A hollow shaft carries a swinging arm and, in front of it, a fixed ball bearing; this piece keeps the arm on the shaft and spaces the bearing. Measured forward from the shaft's flat shoulder (23.9 mm across), an 18.03 mm neck runs for 4.5 mm and then narrows to 17 mm, the bearing's inner ring (17 × 24.4 mm) starts at 10.5 mm, and a turning pulley hub, 46 mm across, reaches back to 9 mm. A 40 mm thrust washer pushes forward on it with 320 N, which it must hold by itself until a bolt clamps the inner ring toward the shoulder with 20 kN; 100,000 a year, in salt splash.

Two jobs give two diameters. A 40 mm flange, 4 mm thick, backs the whole thrust washer and stays 5 mm behind the turning hub. A 24 mm nose runs on to 10.5 mm and meets only the bearing's inner ring.

The shape has two levels and no undercut, so it is pressed and sintered in steel, with little to cut at this volume. The bore is then finished to 18 mm, and the piece is tumbled and zinc coated.

The neck's 0.03 mm of interference holds the 320 N until the bolt is in. It grips almost wholly in the thick flange, and the thin nose stands free round the narrower shaft. A 0.5 mm chamfer leads the neck in.

The bolt's 20 kN puts 20,000 / (π/4 × (24² − 18²)) = 101 MPa on the nose and about 121 MPa on the shoulder. A 0.8 mm radius eases the corner between nose and flange.

The model, in OpenSCAD:

```openscad
// Retainer.

$fn = 96;

EDGE_R = 0.8;
CHAMFER = 0.5;
BEARING_Z = 75.5;
THRUST_Z = 63.5;
SHOULDER_D = 24;
NECK_D = 18;
WASHER_D = 40;
WASHER_T = 1.5;
RETAINER_Z = THRUST_Z + WASHER_T;
RETAINER_T = 4;

module retainer() {
    height = BEARING_Z - RETAINER_Z;
    fillet_steps = 24;

    rotate_extrude()
        polygon(concat(
            [
                [NECK_D / 2 + CHAMFER, 0],
                [WASHER_D / 2, 0],
                [WASHER_D / 2, RETAINER_T]
            ],
            // fillet at the foot of the shoulder
            [
                for (i = [0 : fillet_steps])
                    let (a = 270 - 90 * i / fillet_steps)
                    [
                        SHOULDER_D / 2 + EDGE_R + EDGE_R * cos(a),
                        RETAINER_T + EDGE_R + EDGE_R * sin(a)
                    ]
            ],
            [
                [SHOULDER_D / 2, height],
                [NECK_D / 2, height],
                [NECK_D / 2, CHAMFER]
            ]
        ));
}

retainer();
```
